- Joins a helicopter's landing leg to the skid under it. Four legs, 80 pieces a year.
- Datum: the skid's axis, heights upward.
- Skid: painted 25.4 mm round tube lying fore and aft, with a 6.2 mm hole across it at axis height for an M6 bolt and lock nut. The ground is 12.7 mm below the axis.
- Leg: upright tube, 25.4 mm outside and 19 mm bore. It ends at 16.3 mm. A 4 mm pin crosses it fore and aft at 43.3 mm.
- Hard landing: 660 N down, with 330 N sideways at the ground.
- Skids wear out in the field and must come off with hand tools.
- Mud and wet grass.

The piece is a round spigot above and a fork below, so it is turned from 6061-T6 bar and the fork is then milled. It is anodised against wet grass.

The spigot is 18.9 mm across and fills the leg's bore for 37 mm. The sideways 330 N, 29 mm below the tube's end, bend it with 9.6 Nm: over 663 mm³, 14 MPa. A reamed 4 mm hole takes the pin that keeps it in.

The head is 36 mm across, with flats 34 mm apart. Its shoulder carries the leg's end. Below, a round-topped slot sits on the skid, so the landing load goes into the tube's back and not through the bolt. The two cheeks are 4.15 mm thick and reach 7 mm below the axis, just enough to hold the bolt. That keeps them at least 5.5 mm off the ground. With the bolt out, the skid drops free, because the slot and its round top are 25.7 mm wide. At 25.4 mm, the tube's own size, there would be no room for paint or the tube's tolerance, and the skid could jam. The skid seats up to 0.15 mm higher in the wider slot, within the 0.2 mm of play that the bolt has in its holes. The lock nut is only nipped up, so that it doesn't bend the cheeks inward.

CAD program (CadQuery, mm):

```python
"""Leg plug."""

import cadquery as cq

TUBE_D = 25.4
BOW_WALL = 3.2
PIN_D = 4
SKID_Z = TUBE_D / 2
LEG_FOOT_Z = 29
PLUG_PIN_Z = 56
PLUG_TOP_Z = 66
LEG_FORK_D, LEG_FORK_FLAT, LEG_FORK_FOOT, SKID_BOLT_HOLE = 36, 17, -7, 6.2
LEG_FORK_SLOT = TUBE_D + 0.3  # room for the skid's paint and the tube's tolerance

LEG_SPIGOT_D = TUBE_D - 2 * BOW_WALL - 0.1

plug = (
    cq.Workplane("XY", origin=(0, 0, LEG_FORK_FOOT))
    .circle(LEG_FORK_D / 2)
    .extrude(LEG_FOOT_Z - SKID_Z - LEG_FORK_FOOT)
    .faces(">Z")
    .edges()
    .chamfer(3)
    .faces(">Z")
    .workplane()
    .circle(LEG_SPIGOT_D / 2)
    .extrude(PLUG_TOP_Z - LEG_FOOT_Z)
    .faces(">Z")
    .edges()
    .chamfer(1)
)
plug = plug.intersect(cq.Workplane("XY").box(LEG_FORK_D + 2, 2 * LEG_FORK_FLAT, 200))

fork_slot = (
    cq.Workplane("YZ")
    .center(0, LEG_FORK_FOOT)
    .slot2D(-2 * LEG_FORK_FOOT + LEG_FORK_SLOT, LEG_FORK_SLOT, 90)
    .extrude(LEG_FORK_D, both=True)
)
bolt_hole = cq.Workplane("XZ").circle(SKID_BOLT_HOLE / 2).extrude(LEG_FORK_FLAT, both=True)
pin_hole = (
    cq.Workplane("YZ")
    .center(0, PLUG_PIN_Z - SKID_Z)
    .circle(PIN_D / 2)
    .extrude(11, both=True)
)

result = plug.cut(fork_slot).cut(bolt_hole).cut(pin_hole)
```
